- Joined to an aluminium wheel, it forms one gear that turns freely on a fixed 1.6 mm steel pin and drives the next wheel.
- Heights from the aluminium wheel's lower face, in mm.
- Aluminium wheel: bore 3.5, from 0 to 1.0. It must not slip on the pinion.
- Driven wheel: 51 teeth, module 0.3, 20 degrees, profile shift +0.1, axis 9.45 away, face from 1.35 to 2.45. Ratio 4.64 : 1.
- Another gear turns on the same pin from 2.85 upward, at its own speed.
- Torque at stall 0.045 N m, both ways; about 2,400 rpm at 4.8 V.
- Greased. The gear line grinds no bore under 3 mm.
- 100,000 a year.

Eleven teeth give the ratio, and a shift of +0.45 strengthens their feet. They take 0.045 N m / 1.65 mm = 27 N, and each works 4.6 times for every turn of the driven wheel, so I choose case-hardened steel.

The lower 1 mm is turned down to a stub of 3.58 mm, and the hob runs through it too. What remains are hard stumps that bite 0.04 mm a side into the 3.5 mm bore of the aluminium wheel, so the joint doesn't rely on friction alone. The shoulder above the stub seats the wheel.

The bore can't be ground after hardening, so it is broached to 1.65 mm beforehand. The 0.05 mm of play lets it run freely on the pin, and the full 2.8 mm length keeps the gear upright. That length also stops 0.05 mm short of the gear above. The teeth pass the driven wheel by 0.35 mm at each face, so end play never shortens the contact.

CAD program (OpenSCAD, mm):

```openscad
// First pinion.

$fn = 96;

FAST_PLAY = 0.03;
PINION_1 = [0.3, 11, 0.45, 4.15, FAST_PLAY];  // module, teeth, shift, outside, thinning
PRESSURE_ANGLE = 20;
PIN_D = 1.6;
GEAR_BORE = PIN_D + 0.05;
EDGE = 0.1;
BORE_EDGE = 0.15;
BITE = 0.08;  // interference by which each hardened, toothed stub cuts into its wheel
WHEEL_1_T = 1;
PINION_1_L = 2.8;
STUB_1_D = 3.5;
eps = 0.01;

// The cone that breaks the mouth of a bore at height 0, which runs up from there.
module lead_in(d, size) {
    translate([0, 0, -eps])
        cylinder(h = 2 * size + eps, r1 = d / 2 + size + eps, r2 = d / 2 - size);
}

function polar(r, a) = [r * cos(a), r * sin(a)];

// The arc from a through b to c in n steps, without its last point.
function arc(a, b, c, n) =
    let (
        turn = atan2(cross(b - a, c - b), (b - a) * (c - b)),
        chord = c - a,
        centre = (a + c) / 2 + [-chord.y, chord.x] / (2 * tan(turn)),
        v = a - centre
    )
    [for (i = [0 : n - 1])
        let (t = 2 * turn * i / n)
        centre + [v.x * cos(t) - v.y * sin(t), v.x * sin(t) + v.y * cos(t)]];

// What the hob leaves of a blank; the first tooth points along +X.
module toothed_outline(gear) {
    m = gear[0];
    teeth = gear[1];
    shift = gear[2];
    pitch = m * teeth / 2;
    base = pitch * cos(PRESSURE_ANGLE);
    root = pitch + m * (shift - 1.25);
    tip = gear[3] / 2 + 0.01;
    thickness = m * (PI / 2 + 2 * shift * tan(PRESSURE_ANGLE)) - gear[4];

    function flank(r, side, tooth) =
        let (
            roll = acos(min(base / r, 1)),
            half = (thickness / (2 * pitch) + tan(PRESSURE_ANGLE) - tan(roll)) * 180 / PI
                   - PRESSURE_ANGLE + roll
        )
        polar(r, 360 * tooth / teeth + side * half);

    start = max(base, root + 0.35 * m);
    middle = (start + tip) / 2;

    polygon([for (k = [0 : teeth - 1]) each concat(
        arc(flank(start, -1, k), flank(middle, -1, k), flank(tip, -1, k), 8),
        arc(flank(tip, -1, k), polar(tip, 360 * k / teeth), flank(tip, 1, k), 6),
        arc(flank(tip, 1, k), flank(middle, 1, k), flank(start, 1, k), 8),
        arc(flank(start, 1, k), polar(root, (2 * k + 1) * 180 / teeth), flank(start, -1, k + 1), 16)
    )]);
}

// The stub lies at the bottom; the stumps of its teeth bite into the wheel.
module pinion_section(gear, length, stub_d, stub_l, bore) {
    r = bore / 2;
    stub = (stub_d + BITE) / 2;
    big = gear[3] / 2;
    polygon([
        [r, 0], [stub - EDGE, 0], [stub, EDGE], [stub, stub_l],
        [big, stub_l], [big, length], [r, length]
    ]);
}

module pinion(gear, length, stub_d, stub_l, bore) {
    intersection() {
        difference() {
            rotate_extrude()
                pinion_section(gear, length, stub_d, stub_l, bore);
            lead_in(bore, BORE_EDGE);
        }
        translate([0, 0, -eps])
            linear_extrude(height = length + 2 * eps)
                toothed_outline(gear);
    }
}

pinion(PINION_1, PINION_1_L, STUB_1_D, WHEEL_1_T, GEAR_BORE);
```
